This is the lower plate of a small press's die set. It joins the die to the press bed and keeps the upper half in line.

Datum: the press axis on the bed's top. The bed has M10 threads at (±45, ±105) and 8 mm pins at (-15, -105) and (20, 105) that stand 14 mm proud. Columns of 45 mm diameter stand at (±135, ±155), and a post begins at x = -125. On top goes a die block of 135 x 100 mm with M6 screws at (±56, ±39) and 8 mm pins at (-30, -39) and (20, 39).

Two 25 mm guide posts, ground to 25.05 mm at the foot, stand at (88, -90) and (-88, 90), within 0.03 mm of the upper plate's. Stops of 25 mm diameter stand at (-88, -90) and (88, 90), each held by an M8 thread in its foot. The press gives 3.9 kN, on the die or on both stops. Height is free up to 50 mm. Ten a year; fitters lift it in by hand.

Force hardly matters here: 3.9 kN under the die block is 0.3 MPa, and the bed supports the whole underside. What counts is how firmly the guide posts stand.

They are pressed into plain 25 mm holes, which at 45 mm of plate hold them over 1.8 diameters. With 0.05 mm of interference, the pressure is at most about 90 MPa. That is well within 7075, which yields near 500. In this alloy the plate weighs 7 kg, against 20 in steel, so one person can lift it in.

The outline of 230 x 250 mm keeps 14.5 mm of metal outside the posts and clears the columns by 15 mm. The plate is sawn from ground stock, then milled and drilled from both sides, and its pin holes are reamed. The post holes are bored to 25 H7 in one setting with the upper plate's: a drill jig would hold neither the 0.03 mm nor the press fit. M10 heads are sunk 11 mm from above. The stops' M8 screws enter from below. The die block gets M6 threads 14 mm deep.

CAD program (CadQuery, mm):

```python
"""Die shoe."""

import math
import cadquery as cq


def grid(xs, ys):
    return [(x, y) for x in xs for y in ys]


def corners(x, y):
    return grid((-x, x), (-y, y))


PITCH = {3: 0.5, 4: 0.7, 5: 0.8, 6: 1, 8: 1.25, 10: 1.5, 12: 1.75, 16: 2}
CLEARANCE = {3: 3.4, 4: 4.5, 5: 5.5, 6: 6.6, 8: 9, 10: 11, 12: 13.5, 16: 17.5}
COUNTERBORE = {3: 6.5, 4: 8, 5: 10, 6: 11, 8: 15, 10: 18, 12: 20, 16: 26}
DRILL_POINT = 118
PRESS_FIT = 0.02  # a hole for a pressed m6 pin is reamed this much under size
DIE_SET = (230, 250)
SHOE_T = 45
SHOE_SCREWS, SHOE_DOWELS = corners(45, 105), [(-15, -105), (20, 105)]
GUIDES = [(88, -90), (-88, 90)]
GUIDE_D = 25
HARD_STOPS = [(-88, -90), (88, 90)]
TOOL_BLOCK_SCREWS = corners(56, 39)
TOOL_BLOCK_DOWELS = [(-30, -39), (20, 39)]


def tapped(size, depth):
    """Blind threads, drilled three pitches deeper."""
    drill = round(size - PITCH[size], 1) / 2
    drill_depth = depth + 3 * PITCH[size]
    point = drill / math.tan(math.radians(DRILL_POINT / 2))
    return (
        cq.Workplane("XZ")
        .polyline([
            (0, 0),
            (size / 2, 0),
            (size / 2, -depth),
            (drill, -depth),
            (drill, -drill_depth),
            (0, -drill_depth - point),
        ])
        .close()
        .revolve(360, (0, 0), (0, 1))
    )


result = (
    cq.Workplane("XY")
    .box(*DIE_SET, SHOE_T, centered=(True, True, False))
    .edges("|Z").fillet(4)
    .faces(">Z").workplane(origin=(0, 0, SHOE_T))
    .pushPoints(GUIDES).hole(GUIDE_D)
    .pushPoints(SHOE_SCREWS).cboreHole(CLEARANCE[10], COUNTERBORE[10], 10 + 1)
    .pushPoints(HARD_STOPS).hole(CLEARANCE[8])
    .pushPoints(SHOE_DOWELS).hole(8)
    .pushPoints(TOOL_BLOCK_DOWELS).hole(8 - PRESS_FIT)
    .pushPoints(TOOL_BLOCK_SCREWS)
    .eachpoint(tapped(6, 14), useLocalCoordinates=True, combine="cut")
)

# The hard stops are counterbored from below
result = result.cut(
    cq.Workplane("XY").pushPoints(HARD_STOPS).circle(COUNTERBORE[8] / 2).extrude(8 + 1)
)
```
